In a screw feeder, magnets circling behind an aluminium wall lift steel screws out of the hopper. One wheel carries them and also swings a brush.

Distances are from the wall's rear face, away from the screws:
- Pocket in the wall: 49 mm across, 5.15 deep, floor 1.2 thick. A 12 mm boss in its middle is flush with the face.
- Fixed steel pin in the boss: 5 mm, its head at 12.65 mm.
- Three disc magnets 6 x 3 mm on 19 mm radius, close to the pocket's floor.
- Driving pinion: module 1, 26 teeth, 39 mm away, from 1 to 8 mm. The wheel turns at 30 rpm with at most 0.6 N m.
- A 3 x 10 mm crank pin works a slotted lever lying at 15.1 to 17 mm. The lever's pivot is 49.7 mm from the wheel's axis, and it must swing 30 degrees.
- Room: 28 mm radius.
- No oil. 400 a year.

Gear, magnet carrier and crank are one piece of acetal. It runs dry on the steel pin and doesn't draw the magnets' field aside. At 400 a year a mould won't pay, so it is turned, drilled and hobbed.

A 39 mm centre distance with 26 teeth on the pinion gives 52 teeth here. The tips reach 27 mm radius, 1 mm inside the room. At 0.6 N m a tooth carries 0.6 / 0.026 = 23 N on 6 mm of width.

The magnet drum is 48 mm across. It turns in the 49 mm pocket and lies below the 49.5 mm tooth roots, so the hob passes over it. Its face stops 0.3 mm short of the floor, which puts the magnets 1.5 mm from the screws. Their pockets are 5.8 mm, a press fit.

A swing of 15 degrees each way needs 49.7 x sin 15° = 13 mm of crank radius. The crank pin is pressed 5.5 mm deep into a 36 mm hub.

The model, in build123d:

```python
"""Scoop wheel. Gear, magnet carrier and crank; z runs along its axis toward the screws, and the wall's rear face lies at z = 26"""

import math
from build123d import *

SIDES = (-1, 1)
CUT = Mode.SUBTRACT
UP = (0, 0, 1)
RIGHT = (1, 0, 0)
REAR = (0, 1, 0)
ON_BASE = (Align.CENTER, Align.CENTER, Align.MIN)
PLASTIC_PRESS = 0.1
PIN_D = 5
PIN_LENGTH = 19
THIRDS = (0, 120, 240)
PUSH_PIN = (3, 10)
WALL_T = 6.35
SCOOP_WALL = (26, 26 + WALL_T)
SCOOP_AT = (-32, 74)
SCOOP_TEETH = 52
SCOOP_GEAR_Y = (19, 25)
MAGNET_R = 19
CRANK_R = 13
SCOOP_MODULE = 1
SCOOP_BACKLASH = 0.08
SCOOP_BOSS = 12
SCOOP_FACE, SCOOP_BACK = SCOOP_WALL[1] - 1.5, SCOOP_WALL[1] - PIN_LENGTH + 0.15
BRUSH_Z = 112
LEVER_Y = 9
LEVER_ANGLE = math.degrees(math.atan2(SCOOP_AT[1] - BRUSH_Z, SCOOP_AT[0]))
MAGNET_SEAT = 6 - 2 * PLASTIC_PRESS


def polar(radius, angle):
    return radius * math.cos(math.radians(angle)), radius * math.sin(math.radians(angle))


def facing(point, way):
    """A place at point whose z runs along way, with its x level."""
    return Plane(point, RIGHT if abs(way[0]) < 1e-9 else Vector(UP).cross(Vector(way)), way).location


def across(axis, at):
    """The sketch plane across an axis. Its coordinates are y, z across X; x, z across Y; x, y across Z."""
    return {"X": Plane.YZ.offset(at), "Y": Plane.XZ.offset(-at), "Z": Plane.XY.offset(at)}[axis]


def rounds(axis, span, d, centres=((0, 0),), mode=Mode.ADD):
    way = {"X": RIGHT, "Y": REAR, "Z": UP}[axis]
    with Locations([facing(across(axis, min(span)).from_local_coords(c), way) for c in centres]):
        Cylinder(d / 2, abs(span[1] - span[0]), align=ON_BASE, mode=mode)


def bores(axis, span, d, centres=((0, 0),)):
    rounds(axis, span, d, centres, CUT)


def gear(plane, module, teeth, backlash, tip=1.0, root=1.25):
    """A sketch of involute teeth at 20 degrees, with a tooth on its x axis."""
    pitch_r, angle = module * teeth / 2, math.radians(20)
    base_r, tip_r, root_r = pitch_r * math.cos(angle), pitch_r + tip * module, pitch_r - root * module

    def flank(r, side, tooth):
        roll = math.acos(min(base_r / r, 1))
        half = (math.pi * module / 2 - backlash) / (2 * pitch_r) + math.tan(angle) - angle - math.tan(roll) + roll
        return polar(r, 360 * tooth / teeth + side * math.degrees(half))

    start_r = max(base_r, root_r)
    with BuildSketch(plane) as sketch:
        with BuildLine():
            for k in range(teeth):
                for s in SIDES:
                    ThreePointArc(*(flank(r, s, k) for r in (start_r, (start_r + tip_r) / 2, tip_r)))
                    if root_r < base_r:
                        Line(flank(root_r, s, k), flank(base_r, s, k))
                ThreePointArc(flank(tip_r, -1, k), flank(tip_r, 0, k), flank(tip_r, 1, k))
                ThreePointArc(flank(root_r, 1, k), flank(root_r, 0, k + 0.5), flank(root_r, -1, k + 1))
        make_face()
    return sketch.sketch


with BuildPart() as part:
    extrude(gear(across("Z", SCOOP_GEAR_Y[0]), SCOOP_MODULE, SCOOP_TEETH, SCOOP_BACKLASH), SCOOP_GEAR_Y[1] - SCOOP_GEAR_Y[0])
    rounds("Z", (SCOOP_BACK, SCOOP_GEAR_Y[0]), 2 * CRANK_R + 10)
    rounds("Z", (SCOOP_GEAR_Y[1], SCOOP_FACE), 2 * MAGNET_R + 10)
    bores("Z", (SCOOP_WALL[0] - 0.1, SCOOP_FACE), SCOOP_BOSS + 1)
    bores("Z", (SCOOP_BACK, SCOOP_FACE), PIN_D + 0.1)
    bores("Z", (SCOOP_FACE - 3, SCOOP_FACE), MAGNET_SEAT, [polar(MAGNET_R, a) for a in THIRDS])
    bores("Z", (SCOOP_BACK, LEVER_Y + PUSH_PIN[1]), PUSH_PIN[0] - PLASTIC_PRESS, [polar(CRANK_R, -LEVER_ANGLE)])

result = part.part
```
